A drone's camera head hangs under the nose and tilts between two brackets. This is the left one, an idle bearing; the drive is on the other side. Datum: x from the centre plane (left, seen from the front, is negative), y rearward from mid-length, z from the ground.

- Tilt axis: along x at y −80, z 25.5. The head's bearing hole is 6.35 mm, its outer face at x −18.4; room inside to x −13.
- The head is 33 high and 23 deep and tilts 90°, face down, without touching.
- Body underside: flat at z 45. Two 1.7 mm thread-forming screws go up into it at x −9 and −15.5, y −64.
- Cables pass through the body within x ±6.6, y −66.2 to −61.8.
- Load: half of a 12 g head, and drops of the whole drone from 0.5 m.
- 100,000 a year.

The screws lie 16 mm behind the tilt axis and nearly 20 mm above it, so a knock on the head bends this bracket at its upper corner. That is where the material goes.

It is one ABS moulding. A cup with 1 mm walls, open toward the head, starts at x −18.6, 0.2 mm clear of the bearing. From it a strut with 1.7 mm walls rises to the body. There a flange 2.3 mm thick turns inward under both screws and stops at x −6.7, beside the cable opening. Two gussets, 1.4 mm thick and 11 and 7 mm deep, brace the corner.

The trunnion is 6 mm at its tip, with a 0.3 mm chamfer, and reaches in to x −13.2. It is cored along its length, to 1 mm from the outside. That lessens the sink mark there but doesn't rule it out, since the trunnion's wall is 1.6 mm at its root and the cup's only 1 mm: look for a faint ring on the first mouldings. The mouth of the core is a 15-tooth socket, unused on this side. A 2.6 mm hole opens in the front.

The model, in FreeCAD:

```python
"""Cheek left."""

import math
import FreeCAD as App
import Part
from FreeCAD import Vector

WALL, STOUT = 1, 1.2  # the cup's wall, and the size from which the gussets' thickness is taken
DRAFT = 1
PIN_DRAFT = 0.6  # ribs, bosses and bores
FIT = 0.2
LEAD_IN = 0.3
MEDIUM = (1.7, 5, 1.3, 1.9, 3.7, 3.7)
CHIN_Z = 45
TILT_Y = -80
TILT_Z = 25.5
TRUNNION_D = 6
SERVO_X = 12.5
SPLINE_D, SPLINE_ROOT, SPLINE_TEETH, SPLINE_X, SPLINE_PRESS = 3.9, 3.4, 15, (13, 16.5), 0.06  # micro servo spline, 15 teeth
CHEEK_X, STRUT_X, STRUT_WALL = (18.6, 26.4), 23.2, 1.7
CHEEK = [(-89, 17), (-69, 17), (-69, 33.4), (-89.6, 33.4)]
STRUT = [(-75, 24), (-67, 24), (-60.8, 33), (-60.8, CHIN_Z - 0.05), (-67.4, CHIN_Z - 0.05), (-68.4, 36), (-75, 31)]
CHEEK_EYE, CHEEK_SCREWS, CHEEK_SCREW_Y, CHEEK_FLANGE = (22.3, 29.8, 2.6), (9, 15.5), -64, (6.7, 2.3)
CHEEK_GUSSETS = [(2.35, 11), (-2.35, 7)]  # from the screws' line, and depth


def tan(degrees):
    return math.tan(math.radians(degrees))


def outline(points, x, r=None, inset=0):
    """A counterclockwise polygon of (y, z) points at x, drawn in by inset, its corners rounded to r (one radius for each corner)."""
    corners = [Vector(x, y, z) for y, z in points]
    radii = [max(c - inset, 0) for c in r] if r else [0] * len(corners)
    stops = []
    for a, b, c, radius in zip(corners[-1:] + corners, corners, corners[1:] + corners[:1], radii):
        m, n = [Vector(1, 0, 0).cross(e).normalize() for e in (b - a, c - b)]
        centre = b + (m + n) * ((inset + radius) / (1 + m.dot(n)))
        stops.append([centre - d * radius for d in (m, (m + n).normalize(), n)])
    edges = []
    for (start, middle, end), following, radius in zip(stops, stops[1:] + stops[:1], radii):
        if radius:
            edges.append(Part.Arc(start, middle, end).toShape())
        edges.append(Part.LineSegment(end, following[0]).toShape())
    return Part.Wire(edges)


def oblong(w, h, x=0, y=0):
    return [(x - w / 2, y - h / 2), (x + w / 2, y - h / 2), (x + w / 2, y + h / 2), (x - w / 2, y + h / 2)]


def prism_x(points, start, end, draft, r=None, inset=0):
    """The outline extruded from one x to another, narrowing on its way by the draft."""
    lean = abs(end - start) * tan(draft)
    return Part.makeLoft([outline(points, start, r, inset), outline(points, end, r, inset + lean)], True, True)


def pin_x(y, z, start, end, d, draft=PIN_DRAFT):
    """A round boss or core pin, d across where it starts."""
    height = abs(end - start)
    return Part.makeCone(d / 2, d / 2 - height * tan(draft), height, Vector(start, y, z), Vector(end - start, 0, 0))


def boss_x(y, z, root, tip, d):
    """A drafted boss, d across at its tip."""
    return pin_x(y, z, root, tip, d + 2 * abs(tip - root) * tan(PIN_DRAFT))


def cheek_form(t=0):
    form = prism_x(CHEEK, CHEEK_X[0] - t, CHEEK_X[1] - t, 2, (5.5, 2.5, 3, 5.5), t)
    form = form.makeFillet(1.8 - t, [e for e in form.Edges if e.BoundBox.XMin > CHEEK_X[1] - t - 0.1])
    strut = prism_x(STRUT, CHEEK_X[0] - t, STRUT_X - t * STRUT_WALL / WALL, DRAFT, inset=t * STRUT_WALL / WALL)
    return form.fuse(strut).removeSplitter()


def cheek_eye():
    return Part.makeCylinder(CHEEK_EYE[2] / 2, 23, Vector(CHEEK_EYE[0], CHEEK[0][0] - 20, CHEEK_EYE[1]), Vector(0, 1, 0))


def spline(x, press=0):
    """The section of the servo's output, or that of a socket which is tighter by press."""
    pitch = 2 * math.pi / SPLINE_TEETH
    points = []
    for k in range(SPLINE_TEETH):
        for d, part in ((SPLINE_ROOT, -0.5), (SPLINE_D, -0.1), (SPLINE_D, 0.1)):
            r, angle = (d - press) / 2, (k + part) * pitch
            points.append(Vector(x, TILT_Y + r * math.cos(angle), TILT_Z + r * math.sin(angle)))
    return Part.Face(Part.makePolygon(points + points[:1]))


def make_cheek_right():
    cheek = cheek_form().cut(cheek_form(WALL)).cut(cheek_eye())

    # the trunnion, whose splined socket is pressed onto the servo's output
    tip = SERVO_X + 0.7
    trunnion = boss_x(TILT_Y, TILT_Z, CHEEK_X[1] - WALL / 2, tip, TRUNNION_D)
    trunnion = trunnion.makeChamfer(LEAD_IN, [e for e in trunnion.Edges if e.BoundBox.XMax < tip + 0.1])
    cheek = cheek.fuse(trunnion).removeSplitter()
    cheek = cheek.cut(spline(SERVO_X, SPLINE_PRESS).extrude(Vector(SPLINE_X[1] + FIT - SERVO_X, 0, 0)))
    cheek = cheek.cut(pin_x(TILT_Y, TILT_Z, SPLINE_X[0], SPLINE_X[0] + 0.9, SPLINE_D + 2 * LEAD_IN, 40))
    cheek = cheek.cut(pin_x(TILT_Y, TILT_Z, SPLINE_X[1], CHEEK_X[1] - WALL, SPLINE_ROOT - FIT))

    # the flange that is screwed under the nose, and its gussets
    flange = prism_x(oblong(6, 2 * CHEEK_FLANGE[1], CHEEK_SCREW_Y, CHIN_Z), STRUT_X - WALL, CHEEK_FLANGE[0], PIN_DRAFT)
    cheek = cheek.fuse(flange.common(Part.makeBox(30, 30, CHIN_Z - 30, Vector(0, -80, 30))))
    for y, depth in CHEEK_GUSSETS:
        gusset = [(CHEEK_SCREWS[0] + 2, CHIN_Z - 1), (CHEEK_X[0] + 0.5, CHIN_Z - depth), (STRUT_X - 0.5, CHIN_Z - depth), (STRUT_X - 0.5, CHIN_Z - 1)]
        side = Part.Face(Part.makePolygon([Vector(x, -70, z) for x, z in gusset + gusset[:1]]))
        rib = prism_x(oblong(STOUT + 0.2, 24, CHEEK_SCREW_Y + y, CHIN_Z - 5), STRUT_X, CHEEK_SCREWS[0], PIN_DRAFT)
        cheek = cheek.fuse(rib.common(side.extrude(Vector(0, 15, 0))))
    cheek = cheek.removeSplitter()
    for x in CHEEK_SCREWS:
        cheek = cheek.cut(Part.makeCylinder(MEDIUM[3] / 2, CHEEK_FLANGE[1] + 1.1, Vector(x, CHEEK_SCREW_Y, CHIN_Z - CHEEK_FLANGE[1] - 0.1)))
    return cheek


result = make_cheek_right().mirror(Vector(0, 0, 0), Vector(1, 0, 0))
Part.show(result)
```
